An alternator's rotor has four steel poles, each with a copper field coil wound round it. This part keeps coil and steel apart. Heights count from the shaft's axis.

- Pole: 130 mm wide, 450 mm long, free from its root at 81 mm to the underside of its shoe at 140 mm. The shoe overhangs each side by 45 mm.
- A 3 mm copper plate lies on each end of the pole. It is 126 mm wide there, 2 mm less than the pole on each side.
- Coil and insulation together may stand 36 mm off the pole's sides. The coil needs as much of this room as possible.
- The next poles stand at 90°; nothing may cross the 45° planes between them.
- At 1,800 rpm the coil presses outward with 58 kN.
- The field runs at 50 V and up to 165 °C.
- 1,600 a year, four to a rotor.

Fifty volts need little insulation. What wears it is the coil, which presses outward whenever the rotor turns. So the part is a sleeve with two flanges, and the outer flange lies between coil and shoe. There 58,000 N spread over 2 x 450 x 35 mm is 1.8 N/mm².

It is glass cloth, wound straight onto the pole, built up into the flanges and impregnated with varnish. The cloth stands the 165 °C, and winding it in place leaves no joint at the pole's corners.

Sleeve and flanges are 1 mm thick, which leaves the coil 57 of the 59 mm of height. The sleeve is 458 mm long inside, 4 mm more than the pole at each end, and so clears the copper plates.

The flange at the root would run into its neighbours. It is cut off at 45° about 12 mm from the pole, which leaves nearly 6 mm between adjacent poles' parts.

The model, in OpenSCAD:

```openscad
// Pole insulation. Glass cloth round the pole, with a flange under the shoe and one at the root.

$fn = 180;

CORE_L = 450;
POLE_WRAP = 1;
POLE_W = 130;
POLE_ROOT = 81;
SHOE_Z = 140;
COIL_BUILD = 36;

module oblong(length, width, out) {
    offset(r = out + 4)
        translate([0, -width / 2 + 4])
            square([length, width - 8]);
}

// A race-track coil round a pole that points along z, over so much insulation.
module pole_coil(length, width, build, z0, z1, wrap = 0) {
    translate([0, 0, z0])
        linear_extrude(z1 - z0)
            difference() {
                oblong(length, width, build);
                oblong(length, width, wrap);
            }
}

module clear_of_neighbours() {
    translate([-60, 0, 0])
        rotate([90, 0, 90])
            linear_extrude(CORE_L + 120)
                polygon([[0, 4], [200, 204], [-200, 204]]);
}

intersection() {
    difference() {
        pole_coil(CORE_L, POLE_W, COIL_BUILD, POLE_ROOT, SHOE_Z);
        pole_coil(CORE_L, POLE_W, COIL_BUILD + 1, POLE_ROOT + POLE_WRAP, SHOE_Z - POLE_WRAP, POLE_WRAP);
    }
    clear_of_neighbours();
}
```
